- Holds a brushless motor in a model boat.
- Datum: the motor's axis at its mounting face. The axis points forward and 8 degrees up.
- Motor: two M3 holes, 25 mm apart and level; 5 mm shaft pointing aft. A coupler starts 3.5 mm behind the face.
- A 46 mm cooling jacket surrounds the motor from 6 mm ahead of the face.
- Two wooden bearers, level on top, 9.4 mm above the datum, from 26 to 42 mm either side. Screws stand 34 mm out, 14.7 and 36.7 mm forward.
- Each screw has a rubber grommet for a 6 mm hole in 2 mm sheet, which holds the sheet 1.75 mm above the bearer.
- Loads: 30 N of thrust forward along the axis, 0.38 N m of torque.
- The motor's height must be adjustable by 1.5 mm either way, to line it up with its drive cable.
- 1,500 a year.

A level bearer and a motor tilted by 8 degrees call for one bend of 98 degrees, so the mount is a single laser-cut sheet with both feet bent in one stroke. The grommets fix the thickness at 2 mm. I choose 5052-H32, which takes the 2 mm bend radius without cracking.

- The plate hangs down from the feet, 84 mm wide at the bends and about 21 mm at the bottom, behind the motor's face.
- Two upright slots, 3.2 mm wide, let the motor move 1.5 mm up or down. A 10 mm hole clears the shaft.
- The feet are 16 mm wide and 44 mm long, one on each bearer. They leave 52 mm between them for the 46 mm jacket.
- Each foot has two 6 mm grommet holes, 22 mm apart, so rubber carries all the load and damps the motor's hum.

Thrust acts about 12 mm below the feet: 30 N x 12 mm over two 16 x 2 mm bends gives 17 MPa, which is low.

CAD program (OpenSCAD, mm):

```openscad
// Motor mount.
//
// Origin: in the plate's aft face, 2 mm behind the motor's face and 9 mm up the plate from the motor's axis.
// X runs across the boat, Y down the plate and Z forward along the motor's axis.

$fn = 96;
eps = 0.01;

M3_HOLE = 3.2;
MOTOR_TILT = 8;
MOTOR_HOLES = 25;
MOUNT_T = 2;
MOUNT_R = 2;
MOUNT_AXIS = 9;
MOUNT_ARM = [26, 42];
MOUNT_L = 44;
MOUNT_HOLES = [14, 36];
GROMMET_HOLE = 6;
MOUNT_SLOT = 1.5;  // the motor is set so far up or down, until the drive cable slides freely into the coupler's collet

inner = MOUNT_ARM[0];
outer = MOUNT_ARM[1];
width = outer - inner;
angle = 90 + MOTOR_TILT;

// Where a leaf lies after it is bent up along the X axis.
module fold() {
    translate([0, 0, MOUNT_T + MOUNT_R])
        rotate([-angle, 0, 0])
            translate([0, 0, -MOUNT_T - MOUNT_R])
                children();
}

module both_sides() {
    children();
    mirror([1, 0, 0]) children();
}

module slot(start, end, width) {
    hull() {
        translate(start) circle(d = width);
        translate(end) circle(d = width);
    }
}

module plate_outline() {
    side = [outer, 8];
    side_r = 3;
    top = [12, MOUNT_AXIS + 11];
    top_r = 8;
    slope = atan2(top[1] - side[1], side[0] - top[0]);

    hull() {
        translate([-outer, 0]) square([2 * outer, eps]);
        both_sides() {
            translate([side[0] - side_r, side[1] - side_r * tan((90 - slope) / 2)])
                circle(side_r);
            translate([top[0] - top_r * tan(slope / 2), top[1] - top_r])
                circle(top_r);
        }
    }
}

module base() {
    linear_extrude(MOUNT_T)
        difference() {
            plate_outline();
            translate([0, MOUNT_AXIS]) circle(d = 10);
            for (x = [-MOTOR_HOLES / 2, MOTOR_HOLES / 2])
                slot([x, MOUNT_AXIS - MOUNT_SLOT], [x, MOUNT_AXIS + MOUNT_SLOT], M3_HOLE);
        }
}

module foot() {
    corner_r = 4;

    linear_extrude(MOUNT_T)
        difference() {
            // reaches eps into the bend
            hull() {
                translate([inner, -eps]) square([width, 2 * eps]);
                for (x = [inner + corner_r, outer - corner_r])
                    translate([x, -MOUNT_L + corner_r]) circle(corner_r);
            }
            for (y = MOUNT_HOLES)
                translate([(inner + outer) / 2, -y]) circle(d = GROMMET_HOLE);
        }
}

module bend() {
    translate([0, 0, MOUNT_T + MOUNT_R])
        rotate([0, 90, 0])
            rotate_extrude(angle = -angle)
                translate([MOUNT_R, inner]) square([MOUNT_T, width]);

    // ties the bend to the base
    translate([inner, -eps, 0]) cube([width, 2 * eps, MOUNT_T]);
}

union() {
    base();
    both_sides() {
        bend();
        fold() foot();
    }
}
```
